This is the floor of a steam autoclave's cabinet, and everything stands on it. Positions are in mm: x from the centre line, y forward from the rear wall.

- Castors, M10 stems: x ±250, y 78 and 635. Separate pads stiffen these places.
- Vessel, lid and load, about 100 kg, on four M8 screws: (±178, 490), (0, 312), (0, 668). A cross tube is welded underneath at y 275.
- Plant, M6 screws: (-105, 118 and 382), (10, 78 and 242), (-230, 136 and 300), (65 and 205, 118 and 305).
- Side panels' returns lie underneath, with M5 screws from below at x ±287, y 140, 360 and 580.
- Earth studs, M5, pressed in: (190, 60), (65, 50), (-50, 50), (0, 42).
- A 10 mm blow-off pipe passes at (230, 300).
- Room: x ±303, y 22 to 723 (only to 715 at the front corners, where the side panels slant back), and 27 mm high at the rear edge.
- Damp, warm air; 300 a year.

The base has to carry a heavy vessel between castors 500 mm apart, and it must not rust when a fitting drips. I make it from one sheet of 3 mm 304, laser cut and bent into a tray of 604 × 686 mm.

All four edges turn up 24 mm. Counting only their own depth, the two side edges are over three times as stiff as the flat sheet across its full width. The rear edge still passes under the pipe fittings.

The corners are cut open, so no two bends meet and no corner needs welding. The inside bend radius is 4 mm.

The laser cuts the plain holes in the flat: 10.5 mm for castors, 9 mm for the vessel, 6.6 mm for plant and 12 mm for the blow-off pipe. The panel screws come from below, where a loose nut above would be awkward to hold, so their six holes are drilled 6.4 mm for pressed-in nuts. The earth studs press into drilled 5 mm holes.

CAD program (build123d, mm):

```python
"""Base."""

from math import cos, radians, sin, tan
from build123d import *

HALF = 305
SIDE = 716
BASE_T = 3
LIP = 22
FLANGE_X = HALF - 14
FLANGE_Y = (140, 360, 580)
CASTORS = [(x, y) for y in (78, 635) for x in (-250, 250)]
AXIS_Y = 490
LEG_ANGLES, LEG_BOLT_R = (0, 90, 180, 270), 178
PIPE_D = 10
BOILER_X = 135
SADDLE_Y = (98, 285)
SADDLE_BOLTS = 140
PUMP_AT, COMPRESSOR_AT, CONDENSER_AT = (-105, 250), (10, 160), (-230, 218)
PUMP_LEN, COMPRESSOR_LEN, CONDENSER_LEN = 240, 140, 140
BLOW_OFF_AT = (230, 300)
EARTH_AT = [(190, 60), (65, 50), (-50, 50), (0, 42)]  # studs for the cord, the heater, the vacuum pump and the plate
CUT = Mode.SUBTRACT


def polar(r, angle, z=0):
    """A point about the chamber's axis."""
    return (r * cos(radians(angle)), AXIS_Y + r * sin(radians(angle)), z)


UNIT_BOLTS = [(x, y + s * (length / 2 + 12)) for (x, y), length in ((PUMP_AT, PUMP_LEN), (COMPRESSOR_AT, COMPRESSOR_LEN), (CONDENSER_AT, CONDENSER_LEN)) for s in (-1, 1)]
UNIT_BOLTS += [(BOILER_X + s * SADDLE_BOLTS / 2, y + 20) for y in SADDLE_Y for s in (-1, 1)]


def rounded(points, closed=False):
    """A wire through (corner, radius) pairs."""
    runs = []
    for k, (b, r) in enumerate(points):
        if not r:
            runs.append([b])
            continue
        u, v = (points[k - 1][0] - b).normalized(), (points[(k + 1) % len(points)][0] - b).normalized()
        half = radians(u.get_angle(v)) / 2
        runs.append([b + u * r / tan(half), b + (u + v).normalized() * r * (1 / sin(half) - 1), b + v * r / tan(half)])
    edges = []
    for run, after in zip(runs, runs[1:] + runs[:closed]):
        edges += [Edge.make_three_point_arc(*run)] if len(run) > 1 else []
        edges.append(Edge.make_line(run[-1], after[0]))
    return Wire(edges)


def outline(points):
    """A face inside corners (x, y) or (x, y, radius)."""
    face = Face(rounded([(Vector(p[:2]), sum(p[2:])) for p in points], True))
    return face if face.normal_at().Z > 0 else outline(points[::-1])


def folded(points, t, r=None):
    """The section of a bent sheet; points run anticlockwise along its outside."""
    spots = [Vector(p[:2]) for p in points]
    normals = [(b - a).normalized().rotate(Axis.Z, 90) for a, b in zip(spots, spots[1:])]
    outer, inner = [], []
    for k, (p, m, n) in enumerate(zip(points, normals[:1] + normals, normals + normals[-1:])):
        q = spots[k] + (m + n) * t / (1 + m.dot(n))
        bend = (sum(p[2:]) or (r or t) + t) if 0 < k < len(points) - 1 else 0
        outer.append((*p[:2], bend))
        inner.append((q.X, q.Y, max(bend - t, 0)))
    return outline(outer + inner[::-1])


def channel(half, high, t, r=None):
    return folded([(-half, high), (-half, 0), (half, 0), (half, high)], t, r)


def bore(places, d, depth):
    """Holes in the part being built, reaching depth to both sides of each place."""
    with Locations(*places):
        Cylinder(d / 2, 2 * depth, mode=CUT)


back, front = LIP + 2, SIDE - 6
with BuildPart() as p:
    extrude(Plane.XZ.offset(-back - 8) * channel(HALF - 3, 24, BASE_T, 4), back - front + 16)
    extrude(Plane.YZ * Pos((back + front) / 2, 0) * channel((front - back) / 2, 24, BASE_T, 4), HALF - 10, both=True)
    bore(CASTORS, 10.5, BASE_T)
    bore([(s * (FLANGE_X - 4), y) for s in (-1, 1) for y in FLANGE_Y], 6.4, BASE_T)
    bore(UNIT_BOLTS, 6.6, BASE_T)
    bore([BLOW_OFF_AT], PIPE_D + 2, BASE_T)
    bore(EARTH_AT, 5, BASE_T)
    bore([polar(LEG_BOLT_R, a) for a in LEG_ANGLES], 9, BASE_T)

result = p.part
```
